This part insulates and carries three copper combs in a 400 V busbar that hangs from breaker terminals. We need 200,000 a year.

Datum: x = 0 in the fork plane, y = 0 at mid-length, z = 0 at the spines' lower edges.
- Spines: 1.5 mm thick, 10.8 mm high, at x = -5.8, 0 and 5.8. Both faces are chamfered at the foot, 0.4 mm deep and 0.5 mm high. The outermost ends are at y = ±101.8; cover them by 3 mm or more.
- Necks: 11.2 mm wide, with 0.75 mm root radii, four per spine at 53.4 mm pitch, centred on y = -16.1, 0 and 16.1 respectively.
- Outer necks cross to x = 0 above z = 14; stay below that between them.
- Fork tips are at z = 30. Leave 8 mm of fork free in front and 11 mm behind.
- Room: x from -9 to 13, 213.6 mm long.
- Hold combs to 0.25 mm of play each way lengthwise and 0.5 mm upward; keep them in at 150 N pull on one end.
- 6.3 mm surface path between phases; V-0; warms by 40 K.
- Finger guard in front (+x), with an 8 mm print strip.

The spines run parallel, so one constant section serves: extruded PC-ABS V0, sawn to 210 mm. Walls are 1 mm.

Two dividers separate the spines. Their arrow heads slope at 40° to let a spine snap in, then catch flat 0.4 mm above its top edge. The overlap is 0.7 mm on outer spines and 0.4 mm a side on the middle one; its hold at 150 N is to be tested. The surface path over a head is about 6.3 mm, with no margin.

Necks would hold whole barbs open, so one stroke per channel notches them 11.8 mm long. That leaves 0.3 mm beside each neck, and about 0.21 mm at its root radii: enough for the 0.19 mm by which plastic outgrows copper over 80 mm and 40 K, and within the 0.25 mm of play allowed. Notches of 11.6 mm would leave only about 0.11 mm at the radii, 0.08 mm too little.

Ribs leave each spine 1.6 mm of room. The front shield stops 8.6 mm below the fork tips and has a recess with 9.2 mm of flat for print. One slanted web carries it.

The model, in FreeCAD:

```python
"""Profile. The insulator, its barbs notched for the twelve necks.

Heights here are from its underside, 1 mm below the brief's z = 0.
"""

import FreeCAD as App
import Part
from FreeCAD import Vector
from math import atan, cos, radians, sin, sqrt, tan

LENGTH = 210
POLES = 3
FORKS = 4  # on each comb
MODULE = 17.8
STRIP = 1.5
SPINE_H = 10.8  # gives 16 mm2 of copper
NECK_W = 11.2
END_GAP = 3.2  # from the profile's end to the nearest spine and the foot of its neck
WALL = 1
INSIDE_R, BLEND_R = 0.5, 0.3
TROUGH_H = 19
CHANNEL_PITCH = 5.8
SEAT_W = STRIP + 0.1  # the room of a comb between ribs, guides and walls
GUIDE_R = 0.6  # ridges on the floor, beside each spine's foot
RIB_Z, RIB_T, RIB_R = 7, 1.3, 0.4
RIDGE_Z, RIDGE_R = 14.4, 0.5  # where the two barbs of a divider meet
HEAD_W, HEAD_GAP = 5.4, 0.7  # the arrow heads overhang all three spines, and almost meet over the middle one
BARB_T, BARB_ANGLE, BARB_R = 0.9, 40, 0.15
CATCH_Z = WALL + SPINE_H + 0.4  # the barbs' flat undersides
NOTCH_L = NECK_W + 0.6  # the barbs are notched for each neck, which locks the combs lengthwise but lets the plastic outgrow them
STEP, STEP_Z = 0.4, 4.2  # the rear wall steps outward at its foot
BEAD_Z, BEAD_R = 7.4, 1.5  # on the rear wall, as proud as the step
SHIELD_X, SHIELD_Z, SHIELD_H = 11.2, 0.4, 22
BAND_Z, BAND_H = 9.6, 10  # recessed by one step, for the rating
LIP = 0.8
WEB_Z, WEB_T, WEB_ANGLE = 12.4, 1.2, 40
FORK_PITCH = POLES * MODULE
SPINE_L = (FORKS - 1) * FORK_PITCH + NECK_W
SKEW = MODULE + (SPINE_L - LENGTH) / 2 + END_GAP
SPINES = [(side * CHANNEL_PITCH, side * (MODULE - SKEW)) for side in (-1, 0, 1)]  # the middles of L1, L2 and L3
WALL_X = CHANNEL_PITCH + (SEAT_W + WALL) / 2
RIB_W = CHANNEL_PITCH - SEAT_W


def polyline(*points):
    """Straight edges through (x, z) points."""
    return Part.makePolygon([Vector(x, 0, z) for x, z in points]).Edges


def arc(*points):
    """An arc through three (x, z) points."""
    return [Part.Arc(*[Vector(x, 0, z) for x, z in points]).toShape()]


def rounded(corners):
    """A closed outline through (x, z, radius) corners."""
    points = [Vector(x, 0, z) for x, z, radius in corners]
    bends = []
    for i, corner in enumerate(points):
        radius = corners[i][2]
        if not radius:
            bends.append([corner])
            continue
        back = (points[i - 1] - corner).normalize()
        ahead = (points[(i + 1) % len(points)] - corner).normalize()
        angle = back.getAngle(ahead) / 2
        start = corner + back * (radius / tan(angle))
        end = corner + ahead * (radius / tan(angle))
        middle = corner + (back + ahead).normalize() * (radius / sin(angle) - radius)
        bends.append([start, middle, end])
    edges = []
    for i, bend in enumerate(bends):
        edges.append(Part.LineSegment(bends[i - 1][-1], bend[0]).toShape())
        if len(bend) == 3:
            edges.append(Part.Arc(*bend).toShape())
    return edges


def prism(edges):
    """The closed outline, extruded over the whole length."""
    face = Part.Face(Part.Wire(edges))
    face.translate(Vector(0, -LENGTH / 2, 0))
    return face.extrude(Vector(0, LENGTH, 0))


def divider_corners():
    """The right divider with its cross rib and arrow head, from floor to floor."""
    x, head_x = CHANNEL_PITCH / 2, (HEAD_GAP + HEAD_W) / 2
    slope = tan(radians(BARB_ANGLE))
    rise = BARB_T / 2 / cos(radians(BARB_ANGLE))
    under = RIDGE_Z - rise

    def flank(side):
        wall_x = x + side * WALL / 2
        rib_x = x + side * RIB_W / 2
        tip_x = head_x + side * HEAD_W / 2
        return [
            (wall_x, WALL, BLEND_R),
            (wall_x, RIB_Z - RIB_T / 2, BLEND_R),
            (rib_x, RIB_Z - RIB_T / 2, RIB_R),
            (rib_x, RIB_Z + RIB_T / 2, RIB_R),
            (wall_x, RIB_Z + RIB_T / 2, BLEND_R),
            # The barb slopes on top and catches square underneath
            (wall_x, under - abs(wall_x - head_x) * slope, BLEND_R),
            (head_x + side * (under - CATCH_Z) / slope, CATCH_Z, 0),
            (tip_x, CATCH_Z, BARB_R),
            (tip_x, RIDGE_Z + rise - HEAD_W / 2 * slope, BARB_R),
        ]

    ridge = (head_x, RIDGE_Z + rise, RIDGE_R + BARB_T / 2)
    return flank(-1) + [ridge] + flank(1)[::-1]


def make_extrusion():
    """The insulator as sawn: a trough of three channels, and a finger shield on a slanted web."""
    half = WALL / 2
    outside_r = INSIDE_R + WALL
    web_span = SHIELD_X - STEP - WALL_X

    # Rear bead
    bead_x = -WALL_X - half - STEP + BEAD_R
    bead_h = sqrt(BEAD_R**2 - (bead_x + WALL_X)**2)
    low, high = (-WALL_X, BEAD_Z - bead_h), (-WALL_X, BEAD_Z + bead_h)
    bead = prism(arc(low, (bead_x - BEAD_R, BEAD_Z), high) + polyline(high, low))

    # The trough with its flat rims, and the dividers, blended into the floor
    right = divider_corners()
    left = [(-x, z, radius) for x, z, radius in reversed(right)]
    inner, outer = WALL_X - half, WALL_X + half
    lean = half * tan(atan(0.5) / 2)  # the step rises twice as much as it goes outward
    trough = prism(rounded(
        [(-inner, TROUGH_H, BLEND_R),
         (-inner, STEP_Z + 2 * STEP - lean, outside_r),
         (-inner - STEP, STEP_Z - lean, INSIDE_R),
         (-inner - STEP, WALL, INSIDE_R)]
        + left + right +
        [(inner, WALL, INSIDE_R),
         (inner, TROUGH_H, BLEND_R),
         (outer, TROUGH_H, BLEND_R),
         (outer, 0, outside_r),
         (-outer - STEP, 0, outside_r),
         (-outer - STEP, STEP_Z + lean, outside_r),
         (-outer, STEP_Z + 2 * STEP + lean, INSIDE_R),
         (-outer, TROUGH_H, BLEND_R)]))

    # A guide under each rib's tip
    guides = []
    for x in (-CHANNEL_PITCH / 2, CHANNEL_PITCH / 2):
        for dx in (GUIDE_R - RIB_W / 2, RIB_W / 2 - GUIDE_R):
            a, b = (x + dx - GUIDE_R, WALL), (x + dx + GUIDE_R, WALL)
            guides.append(prism(arc(a, (x + dx, WALL + GUIDE_R), b) + polyline(b, a)))

    # Shield with its lip and recessed band
    back, front = SHIELD_X - half, SHIELD_X + half
    foot, top = SHIELD_Z + half, SHIELD_Z + SHIELD_H
    lip_x, lip_z = SHIELD_X - LIP, top - half
    band, pad = BAND_H / 2, (BAND_H + WALL) / 2
    diagonal = half * cos(radians(45))
    shield = prism(
        arc((back, foot), (SHIELD_X, SHIELD_Z), (front, foot))
        + polyline((front, foot), (front, BAND_Z - band), (front - STEP, BAND_Z - band + STEP),
                   (front - STEP, BAND_Z + band - STEP), (front, BAND_Z + band), (front, lip_z))
        + arc((front, lip_z), (SHIELD_X + diagonal, lip_z + diagonal), (SHIELD_X, top))
        + polyline((SHIELD_X, top), (lip_x, top))
        + arc((lip_x, top), (lip_x - half, lip_z), (lip_x, top - WALL))
        + polyline((lip_x, top - WALL), (back, top - WALL), (back, BAND_Z + pad),
                   (back - STEP, BAND_Z + pad - STEP), (back - STEP, BAND_Z - pad + STEP),
                   (back, BAND_Z - pad), (back, foot)))

    # Web
    r = WEB_T / 2
    reach = (web_span / cos(radians(WEB_ANGLE)) + half) / 2 - r
    web = prism(
        polyline((-reach, -r), (reach, -r))
        + arc((reach, -r), (reach + r, 0), (reach, r))
        + polyline((reach, r), (-reach, r))
        + arc((-reach, r), (-reach - r, 0), (-reach, -r)))
    web.rotate(Vector(0, 0, 0), Vector(0, -1, 0), WEB_ANGLE)
    web.translate(Vector(WALL_X + web_span / 2, 0, WEB_Z))

    return trough.multiFuse([bead, shield, web] + guides).removeSplitter()


extrusion = make_extrusion()
notches = []
for x, y in SPINES:
    for i in range(FORKS):
        notch_y = y + (i - (FORKS - 1) / 2) * FORK_PITCH
        corner = Vector(x - SEAT_W / 2, notch_y - NOTCH_L / 2, CATCH_Z)
        notches.append(Part.makeBox(SEAT_W, NOTCH_L, RIDGE_Z - CATCH_Z, corner))

result = extrusion.cut(notches).removeSplitter()
Part.show(result)
```
